A small underwater vehicle carries its round plastic pressure hull on two cross rails. One support stands on each rail. Positions are from the rail's top face and the hull's centre line.
- Hull: 260 mm outside diameter, axis 140 mm up. It mustn't be scratched or dented.
- Rail: flat, 80 mm wide, with 6.6 mm holes at 148 and 180 mm to each side.
- A strap over the hull ends in flat feet 64 mm up. Its M6 bolts pass down through the holes at 148 mm.
- Two M8 tie rods run along the hull, 104.7 mm to each side and 35.3 mm up, and must pass.
- Room: 454 mm between the frame's sides; bolt heads on the rail leave 49 mm along the hull, and the nuts of the trim weights bolted under it only 42 mm.
- Load: half of a 40 kg hull, three times over for a snatch in lifting, about 600 N.
- Sea water. Four are needed each year.

The load is small: 600 N over a seat some 200 mm long and 40 mm wide is below 0.1 MPa. What counts is a seat that is kind to a plastic hull and doesn't corrode, so I use PVC plate, 40 mm thick, which also clears the bolt heads on the rail and, by about 1 mm to each side, the trim weights' nuts.

The profile is milled in one go, with a seat of 130 mm radius. It leaves 10 mm of material under the hull and rises to 64 mm at the horns, where it holds the hull over about 108 degrees. The horns' flat tops take the strap's feet, and the strap bolts go through the full height into the rail, so they squeeze the saddle and don't bend it.

Outside the horns the ends drop to 24 mm, which lets ordinary M6 x 40 screws hold the saddle at 180 mm before the hull is in. The overall length of 440 mm leaves 7 mm to each side of the frame. Two 10 mm holes pass the tie rods with 1 mm of play all round. The four bolt holes are drilled on edge in a jig.

CAD program (CadQuery, mm):

```python
"""Saddle, drawn lying down: y is the height above the rail's top face, z runs along the hull."""

import math
import cadquery as cq

PLATE = 6
BAR = 30
RAIL_Z = BAR
RAIL_TOP = RAIL_Z + PLATE
CLEAR = {3: 3.4, 4: 4.5, 5: 5.5, 6: 6.6, 8: 9}  # clearance holes, ISO 273
HULL_D = 260
HULL_Z = 176
DOOR_PCD = 296
ROD_OFF = DOOR_PCD / 2 * math.cos(math.radians(45))
SADDLE_L, SADDLE_T, SADDLE_END, SADDLE_H, SADDLE_HORN, SADDLE_R = 440, 40, 24, 64, 162, 8
SADDLE_BOLT_X, STRAP_BOLT_X, SADDLE_ROD_HOLE = 180, 148, 10
BASE = (True, False, False)
SIDES = (-1, 1)

SADDLE_HOLES = [(s * x, 0) for s in SIDES for x in (SADDLE_BOLT_X, STRAP_BOLT_X)]
SADDLE_RODS = [(s * ROD_OFF, HULL_Z - RAIL_TOP - ROD_OFF) for s in SIDES]

hull = cq.Workplane("XY").center(0, HULL_Z - RAIL_TOP).circle(HULL_D / 2).extrude(SADDLE_T)
rods = cq.Workplane("XY").pushPoints(SADDLE_RODS).circle(SADDLE_ROD_HOLE / 2).extrude(SADDLE_T)
bolts = (
    cq.Workplane("XZ", origin=(0, 0, SADDLE_T / 2))
    .pushPoints(SADDLE_HOLES)
    .circle(CLEAR[6] / 2)
    .extrude(-SADDLE_H)
)

result = (
    cq.Workplane("XY")
    .box(SADDLE_L, SADDLE_END, SADDLE_T, centered=BASE)
    .union(cq.Workplane("XY").box(2 * SADDLE_HORN, SADDLE_H, SADDLE_T, centered=BASE))
    .edges("|Z")
    .filter(lambda e: math.dist((abs(e.Center().x), e.Center().y), (SADDLE_HORN, SADDLE_END)) < 0.01)
    .fillet(SADDLE_R)
    .cut(hull)
    .cut(rods)
    .cut(bolts)
)
```
